On the tail of a rotary table's shaft, an M8 x 20 cap screw with a 13 mm head must clamp a row of hubs with 12.5 kN. The last hub has a 20 mm bore with a keyway that reaches 12.8 mm from the axis on one side. The shaft's end lies 1 mm below the face to be pressed, and its thread is 19 mm deep. At its other end the row bears, through a bearing's inner ring of 25 mm bore, on a 30 mm shoulder of the shaft.

So something has to carry the force from the screw's head to the hub's face, inside a hollow 44 mm across. The clamp must hold the hubs by friction against at least 9 N m from a brake. 200 a year, in the dry.

A standard M8 washer is 16 mm across and would drop into the 20 mm bore, so this one is made as a short beam. It is 28 mm across, which gives a bearing face at about 12 mm radius. That face grips the hub with 12,500 x 0.1 x 0.012 = 15 N m, but the washer itself would slip under the screw's head at 12,500 x 0.1 x 0.0055 = 6.9 N m. So it is the row's other end that holds the 9 asked: the shaft's shoulder bears at about 13.5 mm radius, which gives 12,500 x 0.1 x 0.0135 = 17 N m.

The head presses at about 5.5 mm radius. Across a diameter, that bends the washer with 12,500 x 6.5 / π = 26 N m. With 6 mm thickness and 19 mm of material beside the 9 mm hole, the stress is 26,000 / 114 = 230 MPa. At 3 mm it would be four times that, and the washer would yield.

It is turned from quenched and tempered 42CrMo4 bar and faced on both sides, since a wedge would bend the screw. The screw still has 13 mm of thread in the shaft.

CAD program (FreeCAD, mm):

```python
"""End washer."""

import FreeCAD as App
import Part
from FreeCAD import Vector

LEAD_IN = 0.5

END_WASHER_BORE, END_WASHER_D, END_WASHER_T = 9, 28, 6  # bridges the hub's bore, and clamps both hubs so that the brake can't turn them in the key's play

AXIS = Vector(0, 1, 0)

washer = Part.makeCylinder(END_WASHER_D / 2, END_WASHER_T, Vector(0, 0, 0), AXIS)
rims = [e for e in washer.Edges if isinstance(e.Curve, Part.Circle)]
washer = washer.makeChamfer(LEAD_IN, rims)
washer = washer.cut(Part.makeCylinder(END_WASHER_BORE / 2, END_WASHER_T, Vector(0, 0, 0), AXIS))

result = washer
Part.show(result)
```
